- Slides 30 mm out of a tailstock's sleeve and carries a turning centre point.
- Datum: the sleeve's mouth, measured backward, with the quill fully in.
- Sleeve: 11 mm bore, 14.98 mm outside. Gripping it may close the bore by almost 0.02 mm. A bush face closes it at 47.5 mm.
- Feed screw: M6 × 1 left-hand, thread from 6 to 44 mm, then an 8.5 mm collar from 46 to 47.5 mm. It turns but doesn't travel.
- A 3 mm guide screw at 3.2 mm reaches in to 4.25 mm from the axis. It must stop rotation and end the stroke.
- The point runs in two bearings, 6 × 15 × 5 mm, side by side, kept in by a 0.5 mm snap ring.
- Loads at the point's tip, 24.5 mm ahead of the mouth when in: 150 N along, 50 N across.
- 1,200 a year.

At full stroke the tip is 54.5 mm ahead of the sleeve, so what stays inside decides how steady it is. I make the shank 47.3 mm, 0.2 mm short of the bush. That leaves 17.3 mm in the bore. It is ground to 10.98 mm: less play would bind when the sleeve is gripped.

The 50 N cut bends the shank with 2.7 N m at the mouth, about 30 MPa with the bore and groove taken off, so free-cutting steel will do.

A 3.1 mm groove, milled down to 4.2 mm from the axis, takes the guide screw and ends where 30 mm are out. Twelve millimetres of M6 thread lie at the rear, and a 9 mm cup behind them passes over the feed screw's collar.

The 19 mm head has a 15.01 mm seat, so the outer rings slide in and keep their clearance. A groove near its mouth holds the snap ring.

The model, in build123d:

```python
"""Quill. z = 0 is the head's shoulder."""

import math
from build123d import *

LEAD_IN = 0.5                   # chamfer on the head's rear edge
EDGE = 0.3                      # broken edge
SLEEVE_BORE = 11
SLEEVE_L = 44.5
SPIGOT_L = 6
END_WALL = 2
BUSH_FLANGE_T = 1
SLEEVE_END = SLEEVE_L + SPIGOT_L
SLEEVE_FLOOR = SLEEVE_END - END_WALL
GUIDE_SCREW = 3
GUIDE_SCREW_Z = 3.2
STROKE = 30
HEAD_D = 19
HEAD_L = 13
QUILL_PLAY = 0.02                                           # it still slides where the split clamp has closed the sleeve's bore
QUILL_D, QUILL_L = SLEEVE_BORE - QUILL_PLAY, SLEEVE_FLOOR - BUSH_FLANGE_T - 0.2
QUILL_NECK_D, QUILL_NECK_L = 10.6, 1.1                      # run-out for the grinding wheel
QUILL_CUP_D, QUILL_CUP_L = 9, 1.7                           # its end passes over the feed screw's collar
KEYWAY_W, KEYWAY_R = 3.1, 4.2
KEYWAY_END = GUIDE_SCREW_Z + STROKE + GUIDE_SCREW / 2
POINT_BEARING = (6, 15, 5)                                  # 696ZZ
POINT_SEAT_D = POINT_BEARING[1] + 0.01                      # H7: the outer rings stand still, and slide in
SNAP_LAND = 0.7
SNAP_GROOVE_W = 0.6
SNAP_GROOVE_D = 15.7
HEAD_RELIEF_D, HEAD_RELIEF_L, QUILL_BORE, QUILL_THREAD_L = 12.5, 0.4, 6.4, 12
FEED_D = 6


def polar(radius, degrees):
    return radius * math.cos(math.radians(degrees)), radius * math.sin(math.radians(degrees))


def tan(degrees):
    return math.tan(math.radians(degrees))


def rod(d, z0, z1, c0=EDGE, c1=EDGE):
    """The outside of a cylinder with a chamfer at each end; negative chamfers suit a bore."""
    return [(d - 2 * c0, z0)] * bool(c0) + [(d, z0 + abs(c0)), (d, z1 - abs(c1))] + [(d - 2 * c1, z1)] * bool(c1)


def bore(d, z0, z1, c0=EDGE, c1=EDGE):
    return rod(d, z0, z1, -c0, -c1)


def half_section(outside, inside=None):
    """The sketch that is revolved about Z. Both profiles run toward +Z."""
    inside = inside or [(0, outside[0][1]), (0, outside[-1][1])]
    points = outside + inside[::-1] + outside[:1]
    with BuildSketch(Plane.XZ) as section:
        with BuildLine():
            for a, b in zip(points, points[1:]):
                start, end = (a[0] / 2, a[1]), (b[0] / 2, b[1])
                if len(b) > 2:
                    RadiusArc(start, end, b[2])
                elif math.dist(start, end) > 1e-6:
                    Line(start, end)
        make_face()
    return section.sketch


def radial(radius, z, degrees=0):
    """A plane on a round piece's side, facing outward."""
    return Plane(origin=(*polar(radius, degrees), z), x_dir=(0, 0, 1), z_dir=(*polar(1, degrees), 0))


SNAP_Z = -HEAD_L + SNAP_LAND
SEAT_START = SNAP_Z + SNAP_GROOVE_W
SEAT_END = SEAT_START + 2 * POINT_BEARING[2]
QUILL_CUP_Z = QUILL_L - QUILL_CUP_L
QUILL_THREAD_Z = QUILL_CUP_Z - QUILL_THREAD_L
QUILL_OUTSIDE = rod(HEAD_D, -HEAD_L, 0, 0.8, LEAD_IN) + rod(QUILL_NECK_D, 0, QUILL_NECK_L, 0, 0) + rod(QUILL_D, QUILL_NECK_L, QUILL_L, 0, EDGE)
QUILL_SEAT = bore(POINT_SEAT_D, -HEAD_L, SEAT_END, EDGE, 0) + bore(HEAD_RELIEF_D, SEAT_END, SEAT_END + HEAD_RELIEF_L, 0, 0)
KEYWAY_START = GUIDE_SCREW_Z - GUIDE_SCREW / 2 - 1.2

inside = [*QUILL_SEAT, *bore(QUILL_BORE, SEAT_END + HEAD_RELIEF_L, QUILL_THREAD_Z, 0, 0),
          *bore(FEED_D, QUILL_THREAD_Z + (QUILL_BORE - FEED_D) / 2 / tan(59), QUILL_CUP_Z, 0, 0), *bore(QUILL_CUP_D, QUILL_CUP_Z, QUILL_L, 0, 0)]
with BuildPart() as part:
    revolve(half_section(QUILL_OUTSIDE, inside), Axis.Z)
    revolve(half_section(rod(SNAP_GROOVE_D, SNAP_Z, SEAT_START, 0, 0)), Axis.Z, mode=Mode.SUBTRACT)
    with BuildSketch(radial(KEYWAY_R, (KEYWAY_START + KEYWAY_END) / 2)):
        SlotOverall(KEYWAY_END - KEYWAY_START, KEYWAY_W)
    extrude(amount=QUILL_D / 2 - KEYWAY_R, mode=Mode.SUBTRACT)

result = part.part
```
